A shaft has to carry the eccentric cam that raises our wafer lift by 3 mm.

Distances are along the shaft from the lift's vertical axis, positive toward the knob. The bearings are an 8 mm bush from -41 to -29 mm and an 8 mm bore from 29 to 90 mm. The cam has an 8 mm bore, carries its load at 0, and is held by a set screw at 12 mm. It is lowered into the housing first, and the shaft is then pushed through everything from the knob's side.

At 106 mm a wave washer presses outward on the shaft, and the reducer's face at 110 mm takes that thrust; the friction holds the height. The reducer's output has a 5 mm bore, 11 mm deep from 110 mm, with a flat 2 mm off centre.

The cam takes 165 N at most: 152 N of contact force and the lift's own weight. Its throw is 1.5 mm. Please plan for 30 a year.

Since the shaft is pushed through bore, cam and bush from one side, it has a single diameter, 7.95 mm, from its inner end at -40 mm to the collar at 106 mm. It is turned from bar against the tailstock, being 160 mm long and slender.

The cam sits between bearings 58 mm apart: 165 × 58 / 4 = 2390 N mm, or 48 MPa in the shaft. Free-cutting 303 stainless is strong enough, and doesn't rust in its bearings.

The collar, 14 mm across and 4 mm thick, fills the space between wave washer and reducer and serves as the brake's disc. Beyond it a 10 mm long end, 4.97 mm in diameter, enters the reducer with room for retaining compound, and a flat on it takes the torque.

A second flat, 7 mm long, lies under the cam's set screw. Any burr stays below the round and won't score the bore when the shaft is drawn out. Both flats face the same way.

The model, in FreeCAD:

```python
"""Cam shaft."""

import FreeCAD as App
import Part
from FreeCAD import Vector

RUN = 0.05  # play of a running fit, off the shaft
BOND = 0.03
DRIVE_FLAT = 2
CAM_HEAD = 86  # from the lift's axis to a reference point 24 mm before the reducer's face

CAM_SCREW_AT = 12
CAM_FLAT = 3.25

START = -40
EDGE = 0.5
shaft_r = (8 - RUN) / 2
drive_r = (5 - BOND) / 2


def cylinder(r, start, end):
    return Part.makeCylinder(r, end - start, Vector(0, 0, start))


# The shaft, its collar and the drive end, with both ends chamfered
shaft = Part.makeCone(shaft_r - EDGE, shaft_r, EDGE, Vector(0, 0, START)).multiFuse([
    cylinder(shaft_r, START + EDGE, CAM_HEAD + 20),
    cylinder(7, CAM_HEAD + 20, CAM_HEAD + 24),
    cylinder(drive_r, CAM_HEAD + 24, CAM_HEAD + 34 - EDGE),
    Part.makeCone(drive_r, drive_r - EDGE, EDGE, Vector(0, 0, CAM_HEAD + 34 - EDGE)),
]).removeSplitter()

# Flats for the cam's screw and for the drive
cam_flat = Part.makeBox(8, 4 - CAM_FLAT, 7, Vector(-4, CAM_FLAT, CAM_SCREW_AT - 3.5))
drive_flat = Part.makeBox(6, 3 - DRIVE_FLAT, 8, Vector(-3, DRIVE_FLAT, CAM_HEAD + 26))

result = shaft.cut(cam_flat).cut(drive_flat)
Part.show(result)
```
